- Rear door of a drone's battery box, opened by hand at every pack change.
- Datum: door's outer face at x = 0 (outward positive), y across, z up from the base plate.
- Opening: walls 178 mm apart outside, 175 mm inside; roof underside at z = 118.5.
- Base plate: M3 nuts for thumb screws at x = 8, y = ±50.
- Two bolt ends stand 9 mm above the plate at x = 8, y = ±83. The door must pass over them.
- A foam pad, 120 x 16 x 10 mm, is glued inside at z = 16 and presses on the packs.
- Load: 3.9 kg of packs pushing back at 1 g, 38 N.
- The packs need air.
- Used in gloves, in rain and dust; 1,000 a year.

Hands in gloves should meet as few fasteners as possible, so the top has none: a 14 mm flange tucks under the roof, and two thumb screws hold the ledge at the foot. The pad pushes at z = 16, close to those screws, so 38 N hardly bends the panel.

It is one Z-shaped piece of 1.5 mm 5052-H32, cut by laser, bent twice and powder coated.

The flange means that the door must first move straight back. Its lower corners are therefore cut away 11 mm high outside a 130 mm ledge, to pass the 9 mm bolt ends. The top flange is 168 mm wide and fits between the walls, while the panel, 178 mm wide above the cut corners, covers most of their ends.

The flange's top is at z = 117.4, which leaves 1.1 mm under the roof. The powder on ledge and flange, about 0.07 mm each, and the bends of door and roof, which can each be 0.3 mm out, take up to 0.74 mm of that. A gap of 0.1 mm would be 0.64 mm short, and the door could jam. The wider gap lets in a little spray.

Seven slots, 56 x 5 mm, let the packs breathe. They also let spray in, which I accept for cooling.

The model, in FreeCAD:

```python
"""Box door."""

import FreeCAD as App
import Part
from FreeCAD import Vector

M3_CLEAR = 3.4
BOX_W, BOX_H, BOX_L, BOX_T, BOX_BEND = 178, 120, 234, 1.5, 1.5
BOX_FLANGE, BOX_LEDGE = 14, 14
LEDGE_Y = 125
DOOR_LEDGE_W, DOOR_SCREW_X, DOOR_VENTS = 130, 50, 7
SIDES = (-1, 1)


def folded(points, t, radius, width):
    """Sheet bent along a line of (x, z) points in its middle; it lies across y."""
    line = [Vector(x, -width / 2, z) for x, z in points]
    runs = [(b - a).normalize() for a, b in zip(line, line[1:])]
    normals = [Vector(-d.z, 0, d.x) for d in runs]
    left, right = [], []
    for p, n, m in zip(line, normals[:1] + normals, normals + normals[-1:]):
        mitre = (n + m) * (t / 2 / (1 + n.dot(m)))
        left.append(p + mitre)
        right.append(p - mitre)
    outline = left + right[::-1]
    profile = Part.Face(Part.makePolygon(outline + outline[:1]))
    sheet = profile.extrude(Vector(0, width, 0))

    inner, outer = [], []
    for i in range(1, len(line) - 1):
        turns_left = normals[i].dot(runs[i - 1]) < 0
        inner.append(left[i] if turns_left else right[i])
        outer.append(right[i] if turns_left else left[i])
    for corners, r in ((inner, radius), (outer, radius + t)):
        middles = [c + Vector(0, width / 2, 0) for c in corners]
        edges = [e for e in sheet.Edges
                 if any(e.CenterOfMass.distanceToPoint(m) < 1e-4 for m in middles)]
        sheet = sheet.makeFillet(r, edges)
    return sheet


ROOF_GAP = 1.1  # over the flange; powder and bends take up to 0.74 of it
END_LINE = [(BOX_LEDGE, BOX_T / 2), (-BOX_T / 2, BOX_T / 2), (-BOX_T / 2, BOX_H - 1.5 * BOX_T - ROOF_GAP), (-BOX_FLANGE, BOX_H - 1.5 * BOX_T - ROOF_GAP)]
TUCK_W, END_SHOULDER = BOX_W - 10, 6
LEDGE_OUT = LEDGE_Y - BOX_L / 2


def end_panel(ledge_w, notch):
    cuts = []
    for side in SIDES:
        y = side * (TUCK_W / 2 + 20)
        cuts.append(Part.makeBox(60, 40, 20, Vector(-30, y - 20, BOX_H - END_SHOULDER)))
        y = side * (ledge_w / 2 + 20)
        cuts.append(Part.makeBox(60, 40, 20, Vector(-30, y - 20, notch - 20)))
    return folded(END_LINE, BOX_T, BOX_BEND, BOX_W).cut(cuts)


def vent(y, width, height):
    """Upright slot through the panel, centred on its height."""
    x, r = -2 * BOX_T, width / 2
    low = BOX_H / 2 - height / 2 + r
    high = BOX_H / 2 + height / 2 - r
    a, b = Vector(x, y - r, low), Vector(x, y + r, low)
    c, d = Vector(x, y + r, high), Vector(x, y - r, high)
    wire = Part.Wire([
        Part.Arc(a, Vector(x, y, low - r), b).toShape(),
        Part.LineSegment(b, c).toShape(),
        Part.Arc(c, Vector(x, y, high + r), d).toShape(),
        Part.LineSegment(d, a).toShape(),
    ])
    return Part.Face(wire).extrude(Vector(3 * BOX_T, 0, 0))


DOOR_VENT, DOOR_NOTCH = (5, 56, 16), 11  # width, height and pitch; the notches pass the bolt ends

door = end_panel(DOOR_LEDGE_W, DOOR_NOTCH)
cuts = [vent((i - (DOOR_VENTS - 1) / 2) * DOOR_VENT[2], DOOR_VENT[0], DOOR_VENT[1])
        for i in range(DOOR_VENTS)]
for side in SIDES:
    cuts.append(Part.makeCylinder(M3_CLEAR / 2, 3 * BOX_T, Vector(LEDGE_OUT, side * DOOR_SCREW_X, -BOX_T)))
door = door.cut(cuts)

result = door.removeSplitter()
Part.show(result)
```
